- Joins neck and abdomen of a 48 g moth robot and is the part its stand grips.
- Axes: x forward, y left, z up; centre plane y = 0.
- Neck: plate from z = 2.5 to 4.5, ending at x = -18, with a through slot 2.8 (x) by 3.4 (y) at x = -14.7.
- Abdomen: 2.4 thick; its back starts at x = -18, z = 4.5 and falls 15 degrees rearward. Pocket underneath, 2.8 by 3.4, 1.3 deep, 4 mm along.
- A hinge eye with its face at y = -1.7, x = -17.5 to -13, needs backing on that face.
- Crocodile clip from below, closing along y, leaning 8 degrees rearward. Jaw tips at x = -14.9, z = -18.6; 4 mm wide there, 6 mm wide 6.5 mm lower. The moth must not twist in it.
- Two 1 mm supply leads pass on the left at z = -7 and need strain relief.
- A hand pulls with 3 N at the neck.
- 10 a year.

The pull of 3 N bends the strut between neck and jaws, about 21 mm. I make it 3.2 mm thick, which suits the 3.4 mm slots, and 3.6 mm wide at its narrowest. The highest stress is then about 6 MPa. Printed lying flat in PETG, its layers run along the bend and not across it.

Two tenons, each 2.6 by 3.2 mm, locate neck and abdomen with 0.1 mm of play a side for glue. The flat right flank backs the hinge eye.

The tab at the bottom is wider than the jaws all along, 6.2 mm at their tips and 8.2 mm lower down, so they always bear on full material. On its left face, two ribs 0.9 mm high flank the jaw with 0.1 mm of play and stop the moth from twisting.

The leads run through an eye on the same side. Its slot, 1.2 by 2.4 mm, takes both one above the other, bonded in.

The part in build123d (millimetres):

```python
"""Strut. Joins neck and abdomen by two tenons, and ends in a tab that is wider than the clip's jaws and keyed on one of them; drawn in the moth's frame."""

from build123d import *

BACK_Z = 4.5
NECK_T = 2
NECK_END = -18
ABDOMEN_SLOPE = 15
ABDOMEN_T = 2.4
STRUT_T, STRUT_X, STRUT_W, STRUT_TOP_W = 3.2, -14.7, 3.6, 5  # to bear a knock
TAB_START, TAB_R, KEY_W, KEY_H, KEY_PLAY = 7, 0.8, 1, 0.9, 0.1  # along the clip; two ribs on the tab's far face flank the jaw
EYE_Z, EYE_WALL, EYE_SLOT = -7, 0.9, 1.2  # the supply leads are bonded in an eye on the strut's far face
TENON_L = 2.6
TENON_H = 1.2
REAR_TENON_X = -4
CLIP_AT, CLIP_LEAN = (-13, 0, -32), 8
CLIP_JAW = 13.5
CLIP_TAPER = 2.5
CLIP_W = 7.4
CLIP_TIP_W = 4
TAIL = Pos(NECK_END, 0, BACK_Z) * Rot(0, -ABDOMEN_SLOPE, 0)
JAWS = Pos(CLIP_AT) * Rot(0, -90 - CLIP_LEAN, 0) * Rot(90, 0, 0)


def spot(frame, *point):
    return (frame * Pos(*point)).position


def jaw_side(along, side, margin):
    """A point beside the clip's wider jaw, as x and z of the moth's frame."""
    half = (CLIP_W + (CLIP_TIP_W - CLIP_W) * (along - CLIP_TAPER) / (CLIP_JAW - CLIP_TAPER)) / 2
    return tuple(spot(JAWS, along, side * (half + margin), 0))[::2]


under = lambda x, up=0: tuple(spot(TAIL, x, 0, up - ABDOMEN_T))[::2]
neck, half, rib, far_face = BACK_Z - NECK_T, TENON_L / 2, TAB_START + TAB_R + 0.2, Plane.XZ.offset(-STRUT_T / 2)
rear = [under(REAR_TENON_X + x, up) for x, up in ((half, 0), (half, TENON_H), (-half, TENON_H), (-half, 0), (-half - 1, 0), (-half - 1, -2))]
tab = sorted([[jaw_side(along, side, KEY_PLAY + KEY_W) for along in (CLIP_JAW, TAB_START)] for side in (-1, 1)])
with BuildPart() as strut:
    with BuildSketch(Plane.XZ) as flank:
        with BuildLine():
            Polyline((STRUT_X + STRUT_TOP_W / 2, neck), (STRUT_X + half, neck), (STRUT_X + half, BACK_Z), (STRUT_X - half, BACK_Z), (STRUT_X - half, neck),
                     (NECK_END + 0.7, neck), under(0), *rear, (STRUT_X - STRUT_W / 2, -4), (STRUT_X - STRUT_W / 2, -9),
                     *tab[0], *tab[1][::-1], (STRUT_X + STRUT_W / 2, -9), (STRUT_X + STRUT_W / 2, -2), close=True)
        make_face()
        fillet(flank.vertices().sort_by(Axis.Y)[:2], TAB_R)
    extrude(amount=STRUT_T / 2, both=True)
    for side in (-1, 1):
        with BuildSketch(far_face):
            with BuildLine():
                Polyline(*[jaw_side(along, side, KEY_PLAY + out) for along, out in ((rib, 0), (CLIP_JAW, 0), (CLIP_JAW, KEY_W), (rib, KEY_W))], close=True)
            make_face()
        extrude(amount=KEY_H, dir=(0, 1, 0))
    with Locations((STRUT_X, STRUT_T / 2, EYE_Z)):
        Box(STRUT_W, EYE_SLOT + EYE_WALL, 2 * (EYE_SLOT + EYE_WALL), align=(Align.CENTER, Align.MIN, Align.CENTER))
        Box(STRUT_W, EYE_SLOT, 2 * EYE_SLOT, align=(Align.CENTER, Align.MIN, Align.CENTER), mode=Mode.SUBTRACT)

result = strut.part
```
